Carries a plate stacker's turning gripper out from its lift. 400 a year, wiped with ethanol.

- Datum: the arm's underside, and a point on its centreline 109 mm ahead of the lift's 8 mm lead screw (x back, y sideways).
- Carriage: sits on top, its cheeks 22.04 mm apart and 4 mm deep, with M3 threads 8 mm before and behind the screw.
- Wrist: at x = 0, y = 19, in two flanged bearings 8 x 16 x 5, clamped through a sleeve.
- Wrist motor: 28 mm square, pilot 22, M2.5 threads on a 23 mm square, above the arm. Its 21 mm shaft points down, and its pulley's set screw is 13.7 mm below the datum. The belt needs 26.9 mm between centres, adjustable.
- Stop pin: 5.03 mm, at (0, -27). Sensor: M5 x 0.5 at (22, -12).
- Cover: M3 screws at (30, 0) and (62, ±7); 67 mm wide inside, 26 at the neck.
- Lift stall: 61 N, up to 128 mm ahead of the screw.

Both bearings must share one axis and the gripper must not sag, so the arm is one piece of 12 mm 6061, milled from both faces. The bearing seats are bored in one set-up.

- The upper seat is 15.99 mm and holds its bearing by a press fit. The lower is 16.02 mm, so that bearing slides to where the sleeve puts it and is then fixed with retaining compound.
- The motor stands in a pocket on a 5 mm floor. Its shaft then reaches 16 mm below the arm. On the full thickness it would reach 9 mm and miss the pulley's set screw.
- Slots let the motor move 0.7 mm each way to tighten the belt.
- The head is 63 mm wide for motor, wrist and stop pin. The neck narrows to 22 mm, to fit between the carriage's cheeks, which keep it straight.

At stall the gripper's centre moves by about 61 x 128³ / (3 x 70,000 x 3,168) = 0.19 mm. Across the lead screw's 9 mm hole the stress is at most 61 x 128 / 312 = 25 MPa.

CAD program (CadQuery, mm):

```python
"""Arm."""

import cadquery as cq

NEMA = {17: (42, 31, 3), 11: (28, 23, 2.5)}  # body, hole spacing, thread
PILOT_D = 22
NUT_PCD = 16
WRIST_X = -256
WRIST_Y = 19
ARM_T = 12
ARM_W = 22
SCREW_X = -147
CARRIAGE_L = 24
WRIST_MOTOR_Y = -7.9
WRIST_MOTOR_Z = 5
STOP_R = 46
STOP_D = 5
WRIST_SENSOR = (22, -12)
BELT_TAKE_UP = 0.7
BEARING_SEAT = 15.99
LOOSE_SEAT = 16.02
BEARING_W = 5
HOOD_SCREWS = [(30, 0), (62, -7), (62, 7)]
SIDES = (-1, 1)


def mirrored(*half):
    """Corners, followed by their mirror images."""
    return [*half, *[(x, -y) for x, y in half[::-1]]]


def grid(dx, dy, x=0, y=0):
    return [(x + i * dx / 2, y + j * dy / 2) for i in SIDES for j in SIDES]


def motor_holes(size, x=0, y=0):
    return grid(NEMA[size][1], NEMA[size][1], x, y)


NUT_SCREWS = [(s * NUT_PCD / 2, 0) for s in SIDES]

root = SCREW_X - WRIST_X
arm = (
    cq.Workplane("XY")
    .polyline(mirrored((-22, 31.5), (18, 31.5), (42, ARM_W / 2), (root + CARRIAGE_L / 2 - 0.5, ARM_W / 2)))
    .close()
    .extrude(ARM_T)
)
arm = arm.edges("|Z").edges("not(<X or >X)").fillet(10)
arm = arm.edges("|Z").edges("<X").fillet(7)
arm = arm.edges("|Z").edges(">X").fillet(2)

motor_pocket = (
    cq.Workplane("XY", origin=(0, WRIST_MOTOR_Y, WRIST_MOTOR_Z))
    .rect(30, 30)
    .extrude(ARM_T)
    .edges("|Z")
    .fillet(4.2)
)
arm = arm.cut(motor_pocket)

# the motor slides to tension the belt
motor_slots = (
    cq.Workplane("XY")
    .pushPoints([(0, WRIST_MOTOR_Y)])
    .slot2D(2 * BELT_TAKE_UP + PILOT_D + 0.5, PILOT_D + 0.5, 90)
    .extrude(ARM_T)
    .pushPoints(motor_holes(11, y=WRIST_MOTOR_Y))
    .slot2D(2 * BELT_TAKE_UP + 2.9, 2.9, 90)
    .extrude(ARM_T)
)
arm = arm.cut(motor_slots)

arm = (
    arm.copyWorkplane(cq.Workplane("XY"))
    .pushPoints([(0, WRIST_Y)])
    .circle(BEARING_SEAT / 2)
    .cutBlind(ARM_T)
    .pushPoints([(0, WRIST_Y)])
    .circle(LOOSE_SEAT / 2)
    .cutBlind(BEARING_W)
    .pushPoints([WRIST_SENSOR])
    .circle(5 / 2)
    .cutBlind(ARM_T)
    .pushPoints([(0, WRIST_Y - STOP_R)])
    .circle(STOP_D / 2)
    .cutBlind(ARM_T)
    .pushPoints([(root, 0)])
    .circle(9 / 2)
    .cutBlind(ARM_T)
    .pushPoints(HOOD_SCREWS)
    .circle(3 / 2)
    .cutBlind(ARM_T)
    .pushPoints([(root + x, y) for x, y in NUT_SCREWS])
    .circle(3.4 / 2)
    .cutBlind(ARM_T)
)

result = arm
```
